- Holds a hand pump's barrel on a tank lid and leads its water out sideways. Datum: the barrel's axis and the lid's top face; angles from the outlet.
- Barrel: brass tube, 28.575 mm outside, running through and on to 58 mm above the lid. Water leaves it by a 10 mm port, 15 mm up.
- A gland nut, 34.5 mm across, begins 64 mm up.
- Lid screws: three M5 on a 64 mm circle, at 60°, 180° and 300°.
- Hose fitting: M12 × 1, 13 mm long, with a 10 × 1.5 mm O-ring at its shoulder; hexagon 15.9 mm across flats.
- A filling flap shuts against this part 42 mm from the axis, 2.7 mm above the lid.
- Loads: 150 N up and down; 6 bar inside.
- Always wet. 2,000 a year.

Flange, collar and side outlet in one watertight piece suit a sand casting. Cut from bar, most of an 84 mm blank would become swarf. Cast brass solders to the brass barrel and stands water.

The flange is 84 mm across, so the flap meets it, and 4 mm thick. The collar rises to 25 mm, which gives the barrel a long soldered lap, with a 0.05 mm gap round the tube. A 20 mm boss carries the outlet 15 mm up, where the hose fitting's hexagon clears the flange. Its face is 28 mm from the axis.

The pattern draws upward with 2° draft and fillets of 2 and 2.5 mm. Underside, collar top and boss face get 2 mm of stock and are machined.

The outlet is tapped M12 × 1 behind a 12.8 mm seal bore, whose countersink leads the O-ring in. The barrel's port is drilled through it after soldering, so the two line up.

CAD program (CadQuery, mm):

```python
"""Pump head."""

import cadquery as cq
from math import cos, radians, sin, tan

SOLDER = 0.05
M5_CLEAR = 5.8
PAD_H = 2.7
BARREL_D = 28.575
FLANGE_D, FLANGE_T, FLANGE_PCD, COLLAR_D, HEAD_H = 84, 4, 64, 34, 25
OUTLET_H = 15
BOSS_D = 20
BOSS_R = 28
DRAFT, BOSS_BLEND, CAST_FILLET, CAST_STOCK = 2, 2, 2.5, 2
NIPPLE_THREAD = (12, 1)
SEAL_BORE = 12.8
SEAL_DEPTH = 2.5
SEAL_MOUTH = 13.8
DRILL_POINT = 0.5 / tan(radians(59))  # length of a drill's point for each mm of diameter


def head_casting():
    """Flange, collar and outlet boss as cast, with stock under the flange, on the collar's top and on the boss's face."""
    lean = tan(radians(DRAFT))
    collar = cq.Workplane(
        obj=cq.Solid.makeCone(COLLAR_D / 2 + HEAD_H * lean, COLLAR_D / 2 - CAST_STOCK * lean, HEAD_H + CAST_STOCK)
    ).rotate((0, 0, 0), (0, 0, 1), 180)

    crown_r = BOSS_D / 2 - OUTLET_H * lean
    crown_y = crown_r * cos(radians(DRAFT))
    crown_z = OUTLET_H + crown_r * sin(radians(DRAFT))
    boss = (
        cq.Workplane("YZ")
        .moveTo(-BOSS_D / 2, 0)
        .lineTo(BOSS_D / 2, 0)
        .lineTo(crown_y, crown_z)
        .threePointArc((0, OUTLET_H + crown_r), (-crown_y, crown_z))
        .close()
        .extrude(FLANGE_D / 2)
    )
    head = collar.union(boss)
    head = head.edges().filter(lambda edge: edge.geomType() in ("BSPLINE", "HYPERBOLA")).fillet(BOSS_BLEND)

    boss_face = cq.Plane(origin=(BOSS_R + CAST_STOCK, 0, OUTLET_H), xDir=(0, 1, 0), normal=(1, 0, lean))
    head = head.cut(cq.Workplane(boss_face).rect(FLANGE_D, FLANGE_D).extrude(FLANGE_D))

    flange = cq.Solid.makeCone(
        FLANGE_D / 2 + (PAD_H + CAST_STOCK) * lean,
        FLANGE_D / 2 - (FLANGE_T - PAD_H) * lean,
        FLANGE_T + CAST_STOCK,
        pnt=cq.Vector(0, 0, -CAST_STOCK),
    )
    head = head.union(cq.Workplane(obj=flange))
    foot = head.faces("|Z").faces(">Z[-2]").val().innerWires()[0]
    return head.newObject(foot.Edges()).fillet(CAST_FILLET)


# Machined faces: under the flange, the collar's top and the boss's face
head = head_casting().intersect(
    cq.Workplane("XY").box(2 * FLANGE_D, 2 * FLANGE_D, HEAD_H, centered=(True, True, False))
)
head = head.cut(
    cq.Workplane("XY", origin=(BOSS_R, 0, FLANGE_T)).box(BOSS_R, FLANGE_D, HEAD_H, centered=(False, True, False))
)

# Barrel bore and flange screws
head = head.cut(cq.Workplane("XY").circle(BARREL_D / 2 + SOLDER).extrude(HEAD_H))
head = head.cut(
    cq.Workplane("XY").polarArray(FLANGE_PCD / 2, 60, 360, 3).circle(M5_CLEAR / 2).extrude(HEAD_H)
)

# Outlet: nipple hole, seal bore with its drill point, and the bore's chamfered mouth
outlet_depth = BOSS_R - BARREL_D / 4
outlet = (
    cq.Workplane("XZ", origin=(BOSS_R, 0, OUTLET_H))
    .polyline(
        [
            (0, 0),
            (0, SEAL_MOUTH / 2),
            (-(SEAL_MOUTH - SEAL_BORE) / 2, SEAL_BORE / 2),
            (-SEAL_DEPTH, SEAL_BORE / 2),
            (-SEAL_DEPTH - (SEAL_BORE - NIPPLE_THREAD[0]) * DRILL_POINT, NIPPLE_THREAD[0] / 2),
            (-outlet_depth, NIPPLE_THREAD[0] / 2),
            (-outlet_depth, 0),
        ]
    )
    .close()
    .revolve(360, (0, 0, 0), (1, 0, 0))
)

result = head.cut(outlet)
```
